An indoor robot has two driven wheels, each on a sprung arm. This part hangs the arm's pivot under the chassis.

Datum: centre of the mounting face, on the plate's underside; x along travel, y outward, z up.

- The plate has two countersunk M6 clearance holes at y = ±10.
- The pivot pin is 10 mm in diameter, along y, at z = −78.
- The arm with its flanged bushes is 40 mm wide, centred on y = 0. It swings 4° each way and reaches up to 20 mm above the pin's axis near the pivot.
- A castor sweeps a circle of 46 mm radius about x = 55, y = 49.
- The floor is at z = −120; stay above z = −95.
- Loads at the pin: 160 N fore and aft, 100 N along it, and 20 N m of twist about the vertical.
- 120 a year.

The pin has to be held on both sides of a 40 mm arm, 78 mm below the plate. I mill a fork from aluminium: one block needs no welding, and both ears are reamed in line in one setting.

The ears stand 40.4 mm apart, which leaves 0.2 mm a side. Each is 9.8 mm thick. The twist puts 20/0.05 = 400 N on an ear, and the fore-and-aft load adds 80 N. At the bridge, 26 mm above the pin, that gives 480 × 26/(9.8 × 20²/6) = 19 MPa. The 100 N along the pin adds at most 8 MPa.

The bridge is solid down to 52 mm, so the swinging arm clears it. The slot's corners have a 4.5 mm radius.

The castor limits the plan size. At 20 × 60 mm the nearest corner stays almost 3 mm outside its circle. Two M6 threads, 13 mm deep, take the screws from above. The ears end at 90 mm, 12 mm below the pin's axis.

CAD program (OpenSCAD, mm):

```openscad
// Pivot clevis.

$fn = 96;

PITCH = 1;    // M6
CORE = 5;
RUN_OUT = 3;  // pitches of core hole under a blind thread
CHASSIS_Z = 120;
PIVOT_Z = 42;
PIVOT_D = 10;
CLEVIS = [20, 60, 90];
CLEVIS_EAR = 9.8;
CLEVIS_BRIDGE = 52;
CLEVIS_PITCH = 20;
TIP_R = 2;
BRIDGE_R = 4.5;
eps = 0.01;

// A hole straight down from z = 0.
module drill(d, depth) {
    translate([0, 0, -depth])
        cylinder(d = d, h = depth + eps);
}

// Blind threads.
module tap(d, depth) {
    drill(d, depth);
    drill(CORE, depth + RUN_OUT * PITCH);
}

module clevis_outline() {
    w = CLEVIS[1] / 2;
    gap = w - CLEVIS_EAR;
    h = CLEVIS[2];
    spare = 10;  // rounded along with the tips, then cut off to leave a square top

    difference() {
        // round the ear tips, then the corners under the bridge
        offset(r = -BRIDGE_R) offset(delta = BRIDGE_R)
            offset(r = TIP_R) offset(delta = -TIP_R)
                polygon([
                    [w, spare], [w, -h], [gap, -h], [gap, -CLEVIS_BRIDGE],
                    [-gap, -CLEVIS_BRIDGE], [-gap, -h], [-w, -h], [-w, spare]
                ]);
        translate([-w - 1, 0])
            square([2 * w + 2, spare + 1]);
    }
}

difference() {
    rotate([90, 0, 90])
        linear_extrude(height = CLEVIS[0], center = true)
            clevis_outline();

    // H7, both ears in line
    translate([0, 0, PIVOT_Z - CHASSIS_Z])
        rotate([90, 0, 0])
            cylinder(d = PIVOT_D, h = CLEVIS[1] + 2, center = true);

    for (k = [-1, 1])
        translate([0, k * CLEVIS_PITCH / 2, 0])
            tap(6, 13);
}
```
